This is the deck of a quadcopter. It closes the clamp on four motor arms from above and carries the circuit boards. Datum: the aircraft's centre, y toward the tail, sizes in mm.

- Arms, 14 wide, lie under it at 46° to x. Their M3 screws come up at (±32.8, ±48.15) and (±14.04, ±28.73). Motor leads cross there, so nothing may stand proud.
- M3 board screws come up at (±15.25, ±15.25).
- M3 standoffs: (±17.7, −80.7), (±10, −45.5), (±10, 39.2).
- Side covers: 1.7 pegs at (±12.7, −60).
- Camera cheeks: tabs 3 × 6, centred at (±13, −70).
- The camera, 19 wide, sweeps a 12 radius about an axis at y = −84.5, 10 above the deck.

At full throttle each arm pushes up with 230 N at its outer screw. The arm and board screws need threads in this part. We build 10,000 a year.

The arms try to prise this deck upward, so it must be stiff for little mass. I mill it flat from 3 mm carbon-fibre laminate.

Laminate this thin holds no M3 thread, so twelve steel press nuts go into 4.2 mm holes. The eight over the arms sit in seats 6.5 mm across and 1.5 mm deep. That sinks them flush under the motor leads and leaves 1.5 mm of laminate to pull on. The four board nuts can stand proud.

Rounded lobes follow each arm past its outer screw, so the clamp reaches about 6 mm beyond it. Between them the sides draw in to a waist.

The camera dips below the deck's top face when it tilts, so the nose is a fork with a 22.6 mm gap, 1.8 mm clear on each side between the straight prongs. The fork's inner corners have a 10 mm radius, and there the camera's rear edge, which dips in up to 6.6 mm behind the axis, clears by only about 0.7 mm. The cheek slots are 3.15 × 6.15 mm, with 1.6 mm relief holes because a round cutter leaves no square corner. Peg holes are 2 mm. Three more small holes lie behind the fork.

CAD program (CadQuery, mm):

```python
"""Middle plate."""

import math
import cadquery as cq

MOTOR_X, MOTOR_Y = 149.5, 169
ARM_ANGLE, ARM_W = 46, 14
PLATE_T = 3
M3_HOLE = 3.2
CLINCH_HOLE = 4.2
CLINCH_H = 1.5
CLINCH_SEAT = 6.5  # the arms' nuts are sunk flush, so that no screw end stands under the motor leads
LOBE_TIP, LOBE_SCREW, ROOT_SCREW = -161.5, -168, -195  # along the arm, from the motor
WAIST, WAIST_R = 19, 24
STACK = 30.5  # flight stack standard, 30.5 square, M3
NOSE_POST = (17.7, -80.7)
FRONT_POST = (10, -45.5)
REAR_POST = (10, 39.2)
NOSE_HOLES = (((0, -62.7), 3.2), ((5, -56.2), 2), ((-5, -56.2), 2))
NOSE_GAP = 11.3
CHEEK_X = 11.5
CHEEK_T = 3
TAB_Y, TAB_L, TAB_PLAY, DOGBONE_D = -70, 6, 0.15, 1.6
PEG_HOLE = 2
PEG = (12.7, -60)
SIDES = (1, -1)
QUARTERS = ((1, -1), (-1, -1), (-1, 1), (1, 1))  # front left, front right, rear right, rear left


def outline(corners):
    """A closed wire in XY inside the corners (x, y, radius)."""
    points, turns = [cq.Vector(x, y) for x, y, _ in corners], []
    for k, p in enumerate(points):
        back, on = (points[k - 1] - p).normalized(), (points[(k + 1) % len(points)] - p).normalized()
        half, r = back.getAngle(on) / 2, corners[k][2]
        reach = r / math.tan(half)
        turns.append((p + back * reach, p + (back + on).normalized() * (r / math.sin(half) - r), p + on * reach))
    last = turns[-1][-1]
    path = cq.Workplane("XY").moveTo(last.x, last.y)
    for start, middle, end in turns:
        if (start - last).Length > 1e-5:
            path = path.lineTo(start.x, start.y)
        path = path.threePointArc((middle.x, middle.y), (end.x, end.y))
        last = end
    return path.close()


def both_halves(corners):
    """The left half's corners, nose to tail, and the right half's back again."""
    return corners + [(-x, y, r) for x, y, r in reversed(corners) if x]


def pair(*points):
    return [(side * x, y) for x, y in points for side in SIDES]


def four(*points):
    return [(sx * x, sy * y) for x, y in points for sx, sy in QUARTERS]


def along(u, v=0):
    """The point u along the rear left arm from its motor, and v toward its front edge."""
    a = math.radians(ARM_ANGLE)
    return MOTOR_X + u * math.cos(a) + v * math.sin(a), MOTOR_Y + u * math.sin(a) - v * math.cos(a)


def arm_edge(x, side):
    """Where an edge of the rear left arm crosses x."""
    x0, y0 = along(0, side * ARM_W / 2)
    return x, y0 + (x - x0) * math.tan(math.radians(ARM_ANGLE))


def lobes():
    """The left side of the plate, from the front arm's lobe along the waist to the rear arm's."""
    rear = [(*arm_edge(WAIST, 1), WAIST_R), (*along(LOBE_TIP - 2, ARM_W / 2), 3.5), (*along(LOBE_TIP + 0.5), 12), (*along(LOBE_TIP - 2, -ARM_W / 2), 3.5)]
    return [(x, -y, r) for x, y, r in reversed(rear)] + rear


ROOT_SCREWS = four(along(LOBE_SCREW), along(ROOT_SCREW))
STACK_SCREWS = four((STACK / 2, STACK / 2))
SHORT_POSTS = pair(NOSE_POST, FRONT_POST, REAR_POST)

TAB_SLOTS = pair((CHEEK_X + CHEEK_T / 2, TAB_Y))
TAB_RELIEFS = [(x + dx, y + dy) for x, y in TAB_SLOTS for dx, dy in four(((CHEEK_T + TAB_PLAY - 1) / 2, (TAB_L + TAB_PLAY - 1) / 2))]


def nose(depth):
    """The fork that the camera looks out of, and the ear of the nose standoff."""
    x, y = NOSE_POST
    return [(NOSE_GAP, depth, 10), (NOSE_GAP, y - 4.8, 0.8), (x - 2, y - 4.8, 1), (x + 3.8, y - 3.6, 3), (x + 3.8, y + 2.8, 2.5)]


half = [*nose(-72.3), (18.5, -75.5, 2), (18.5, -57.5, 2), (21, -54, 1.5), (21, -51, 1), (19, -49, 1.2), (arm_edge(19.5, -1)[0], -arm_edge(19.5, -1)[1], 1.2), *lobes(),
        (*arm_edge(18, -1), 1.2), (13, 44, 3)]
plate = (
    outline(both_halves(half))
    .extrude(PLATE_T)
    .faces(">Z")
    .workplane(origin=(0, 0, PLATE_T))
    .pushPoints(ROOT_SCREWS)
    .cboreHole(CLINCH_HOLE, CLINCH_SEAT, CLINCH_H)
    .pushPoints(STACK_SCREWS)
    .hole(CLINCH_HOLE)
    .pushPoints(SHORT_POSTS)
    .hole(M3_HOLE)
    .pushPoints(pair(PEG))
    .hole(PEG_HOLE)
)
for place, d in NOSE_HOLES:
    plate = plate.pushPoints([place]).hole(d)

# Slots for the camera cheeks' tabs, their corners relieved for the cutter.
plate = (
    plate.pushPoints(TAB_SLOTS)
    .rect(CHEEK_T + TAB_PLAY, TAB_L + TAB_PLAY)
    .cutThruAll()
    .pushPoints(TAB_RELIEFS)
    .hole(DOGBONE_D)
)

result = plate
```
